A coreless motor drives a propeller gear at a quarter of its own speed; please design the wheel on the motor's shaft.

Heights are from the motor's front face. The shaft is 1 mm thick and stands out 5 mm; a boss round it is 0.5 mm high. The gear has 40 teeth, module 0.4, 20 degrees, profile shift -0.3, root diameter 14.76 mm, on 10 mm centres. Its teeth lie between 1.7 and 3.9 mm and can drop by 0.3 mm. It is nylon and runs dry in the open.

The motor gives up to 1.08 mN m and the wheel may turn at 33,000 rpm. We fit four to a craft, 400,000 a year, and nothing but the shaft may hold it.

A ratio of 4 against 40 teeth means 10 teeth. With so few, a standard tooth is thin at the root, so the profile is shifted out by 0.3. That also matches the gear's -0.3 and keeps the centres at 10 mm. With an addendum of 0.9 modules the tip radius is 2.48 mm, which leaves 10 - 2.48 - 7.38 = 0.14 mm to the gear's root.

Acetal runs well dry against nylon and moulds to size. Tooth force is only 1.08 / 2 = 0.54 N.

The bore is 0.95 mm with a lead-in, so the press stretches it by 0.05 / 0.95 = 5 %. That is a lot, but beyond the lead-in 1.1 mm of plastic surrounds it even between the teeth; a slip test should confirm the grip.

At 3.5 mm long, and set 0.9 mm above the motor's face, it clears the boss and covers the gear's teeth even when the gear drops.

CAD program (build123d, mm):

```python
"""Pinion. z = 0 is its end towards the motor, 0.9 mm above the motor's front face."""

import math
from functools import cache
from build123d import *

PILOT_D = 1.35
LEAD_IN = 0.3
MODULE = 0.4
PINION_TEETH = 10
SHIFT = 0.3
ADDENDUM = 0.9
PRESSURE_ANGLE = 20
PINION_H = 3.5
PINION_BORE = 0.95


def tan(angle):
    return math.tan(math.radians(angle))


def turned(x, y, angle):
    c, s = math.cos(math.radians(angle)), math.sin(math.radians(angle))
    return x * c - y * s, x * s + y * c


def pilot(z0, z1, d=PILOT_D, draft=0):
    """A cored hole from its mouth at z0, with a lead-in."""
    way = math.copysign(LEAD_IN, z1 - z0)
    with BuildPart() as hole:
        with BuildSketch(Plane.XZ):
            mouth = d / 2 + abs(z1 - z0) * tan(draft)
            Polygon((0, z0), (mouth + LEAD_IN, z0), (mouth, z0 + way), (d / 2, z1), (0, z1), align=None)
        revolve(axis=Axis.Z)
    return hole.part


def toothed(teeth, shift, thinned):
    """Involute spur outline with a tooth on +x."""
    pitch = MODULE * teeth / 2
    base, tip, root = pitch * math.cos(math.radians(PRESSURE_ANGLE)), pitch + MODULE * (ADDENDUM + shift), pitch - MODULE * (1.25 - shift)
    involute = lambda r: math.degrees(math.tan(math.acos(base / r)) - math.acos(base / r))
    half = math.degrees((MODULE * (math.pi / 2 + 2 * shift * tan(PRESSURE_ANGLE)) - thinned) / (2 * pitch)) + involute(pitch)
    flank = [(root, half)] + [(r, half - involute(r)) for r in (base + (tip - base) * k / 4 for k in range(5))]
    step = 360 / teeth
    with BuildSketch() as outline:
        with BuildLine():
            for k in range(teeth):
                rising, falling = ([turned(r, 0, k * step + side * a) for r, a in flank] for side in (-1, 1))
                Spline(*rising)
                ThreePointArc(rising[-1], turned(tip, 0, k * step), falling[-1])
                Spline(*falling)
                ThreePointArc(falling[0], turned(root, 0, (k + 0.5) * step), turned(root, 0, (k + 1) * step - half))
        make_face()
    return outline.sketch


@cache
def make_pinion():
    with BuildPart() as pinion:
        extrude(toothed(PINION_TEETH, SHIFT, 0), amount=PINION_H, dir=(0, 0, 1))
        add(pilot(0, PINION_H, PINION_BORE), mode=Mode.SUBTRACT)
    return pinion.part


result = make_pinion()
```
